Design the plate that closes the belly of a small racing quadcopter from below. Measured from its centre, with y towards the nose, it goes over eight standing M3 bolts at once, at (±26.2, ±55.4) and (±31.9, ±42.6) mm, and lock nuts hold it. Four speed controllers, 20.6 x 26 mm in their sleeves, lie on it at (±14.5, ±28), under ties that wrap its edges at y = ±24 and x = ±28.5. Above it, at (±24, ±40), are screws with 5.7 mm heads, to be taken out through the plate whenever it is fitted without the controllers. Some owners bolt equipment to it on a 45 mm square with M3.

In a hard landing it carries up to 431 N of lengthwise pull between the front and rear bolts. Soldered supply joints in heat-shrink are taped to it, and it meets grass and dust. We need 4,000 a year.

The plate has to insulate, carry a lengthwise pull and weigh little. I rout it from 1.5 mm phenolic laminate, which needs no tooling and does not conduct under the soldered joints.

The outline is about 80 x 127 mm. It is 57 mm wide at the waist, where the ties wrap it, and widens into ears round the bolts. The bolt holes are 3.4 mm, because eight bolts must enter together. Four 7 mm holes let the 5.7 mm screw heads through.

The holes of the 45 mm square, at (±22.5, ±22.5), lie wholly under the controllers, which rest on the plate and leave no room for a nut or a screw's end. A screw put up through one could pierce a sleeve and short the supply. Nor can a screw go in from above with its head flush under a controller: a countersunk M3 head is about 1.7 mm deep, and the plate is 1.5 mm. So I keep the square for a plate fitted without the controllers, and the owner's instructions get this line: "Unplug the battery and take all four speed controllers off the lower plate before you put a screw in the 45 mm square, and leave them off while equipment is bolted there."

Windows with 1 mm corners take out weight. The narrowest section is at y = ±22.5, through three M3 holes and two windows. It keeps 17.4 mm of width, so 431 N gives 431 / (17.4 x 1.5) = 17 MPa. The thinnest web, 1.7 mm, lies between each 7 mm hole and its window. It would be the first to crack in a hard knock from below.

The model, in build123d:

```python
"""Lower plate."""

import math
from build123d import *

DECK_T = 1.5
M3_CLEAR = 3.2
M3_EASY = 3.4  # the lower plate goes over eight standing bolts at once
HALF_W = 28.5
EAR = [(HALF_W, 64, 3), (40.5, 39, 2), (HALF_W, 26.5, 3)]  # the widening under an arm's root: x, y, corner radius
POST_X, POST_YS = 24, (102.5, 40, -40)
WINDOW_R = 1
WIDE_STACK_PITCH = 45
ACCESS_D = 7
ROOT_X, ROOT_Y, SWEEP = 29, 49, 24  # middle of an arm's two bolts, and the arm's angle from x
BOLT_PITCH = 14
CORNERS = {"front left": (-1, 1), "front right": (1, 1), "rear right": (1, -1), "rear left": (-1, -1)}
CUT = Mode.SUBTRACT


def rounded(points, radius=0):
    """A face through corners (x, y) or (x, y, radius of their own)."""
    with BuildSketch(mode=Mode.PRIVATE) as sketch:
        with BuildLine():
            Polyline([p[:2] for p in points], close=True)
        make_face()
        for x, y, *own in points:
            if r := own[0] if own else radius:
                fillet(sketch.vertices().sort_by_distance((x, y, 0))[0], r)
    face = sketch.sketch.face()
    return face if face.normal_at().Z > 0 else -face


def both_sides(half):
    """The right half of an outline, and its mirror image."""
    return half + [(-x, *rest) for x, *rest in reversed(half) if x]


def flipped(points):
    return [(x, -y, *rest) for x, y, *rest in reversed(points)]


def on_arm(corner, along, across=0, z=0):
    """A point given from the middle of an arm's bolts; across points away from the craft's waist."""
    (sx, sy), c, s = CORNERS[corner], math.cos(math.radians(SWEEP)), math.sin(math.radians(SWEEP))
    return sx * (ROOT_X + along * c - across * s), sy * (ROOT_Y + along * s + across * c), z


POSTS = [(s * POST_X, y) for y in POST_YS for s in (-1, 1)]
BOLTS = [on_arm(corner, 0, s * BOLT_PITCH / 2)[:2] for corner in CORNERS for s in (-1, 1)]

end = [(10, 59.5, 5), *EAR]
with BuildPart() as part:
    with BuildSketch():
        add(rounded(both_sides(end + flipped(end))))
        for sx, sy in CORNERS.values():
            add(rounded([(sx * x, sy * y) for x, y in ((4, 3), (19, 10), (19, 40), (4, 33))], WINDOW_R), mode=CUT)
        for s in (-1, 1):
            add(rounded([(0, s * 40), (17, s * 50), (-17, s * 50)], WINDOW_R), mode=CUT)
            add(rounded([(s * 10, 0), (s * 23, 6.5), (s * 23, -6.5)], WINDOW_R), mode=CUT)
        with Locations(BOLTS):
            Circle(M3_EASY / 2, mode=CUT)
        with GridLocations(0, WIDE_STACK_PITCH, 1, 2):
            Circle(M3_CLEAR / 2, mode=CUT)
        with GridLocations(WIDE_STACK_PITCH, WIDE_STACK_PITCH, 2, 2):  # for equipment, only with the speed controllers off
            Circle(M3_CLEAR / 2, mode=CUT)
        with Locations(POSTS[2:]):  # key holes under the posts' screws
            Circle(ACCESS_D / 2, mode=CUT)
    extrude(amount=DECK_T)

result = part.part
```
